A swinging arm lifts a 1,500 kg furnace barrel in two slings, and this piece is its backbone. From the arm's pivot axis, it starts at a round steel hub 190 mm across and 500 mm high, and the slings hang under the arm at 148 and 2,368 mm, with 7.4 kN each. A bar 80 mm wide and 16 mm thick runs along its lower edge, level with the hub's underside, and another of that section along its upper edge. A bearing shoe of 70 mm radius sits 2 mm above the hub and must stay free while the arm turns. 300 are built a year.

Bending grows toward the hub, so the plate tapers: 649 mm deep at 150 mm from the pivot and 196 mm at its outer end, 2,480 mm out. It is cut from 20 mm S355 plate, where a taper costs no more than a straight edge.

Next to the hub the upper edge drops to 468 mm. With the lower bar that stays within the hub's height and leaves the shoe above it free. The upper bar does not reach this section, so I count the plate alone. The slings bring 17.1 kN m and the arm's own weight about 1.8, which gives 18.9 × 10⁶ / (20 × 468² / 6) = 26 MPa. That is low, and the depth serves stiffness.

Four round holes, from 320 down to 170 mm, take out 31 kg near mid-depth, where bending stresses the plate least.

The model, in OpenSCAD:

```openscad
// Hook web, drawn lying flat: x runs out from the pivot axis, and y runs up
// from the top of the lower bar, 16 mm above the hub's underside.

$fn = 192;

HOOK_HUB_D = 190;
HOOK_HUB_H = 500;
HOOK_LENGTH = 2480;
HOOK_ROOT_H = 660;
HOOK_SLOPE = 11;
HOOK_PEAK = 150;  // from here the web falls to the hub, under the upper shoe
HOOK_WEB_T = 20;
HOOK_FLANGE_T = 16;
HOOK_HOLES = [[520, 320], [1000, 270], [1440, 220], [1840, 170]];  // place, diameter
TIP_LOWER_R = 40;
TIP_UPPER_R = 60;

eps = 1;
root = HOOK_HUB_D / 2;

function hook_depth(x) = HOOK_ROOT_H - (x - HOOK_HUB_D / 2) * tan(HOOK_SLOPE);

// Points of an arc about centre c, from angle a0 to a1
function arc(c, r, a0, a1, steps = 48) =
    [for (i = [0:steps]) let (a = a0 + (a1 - a0) * i / steps) c + r * [cos(a), sin(a)]];

module outline() {
    upper_x = HOOK_LENGTH - TIP_UPPER_R;
    polygon(concat(
        [[root, 0]],
        arc([HOOK_LENGTH - TIP_LOWER_R, TIP_LOWER_R], TIP_LOWER_R, -90, 0),
        arc([upper_x, hook_depth(upper_x) - TIP_UPPER_R / cos(HOOK_SLOPE)],
            TIP_UPPER_R, 0, 90 - HOOK_SLOPE),
        [[HOOK_PEAK, hook_depth(HOOK_PEAK)],
         [root, HOOK_HUB_H - 2 * HOOK_FLANGE_T]]
    ));
}

difference() {
    linear_extrude(height = HOOK_WEB_T, center = true)
        outline();
    for (hole = HOOK_HOLES)
        translate([hole[0], 150 - hole[0] / 30 + hole[1] / 2, 0])
            cylinder(d = hole[1], h = HOOK_WEB_T + 2 * eps, center = true);
}
```
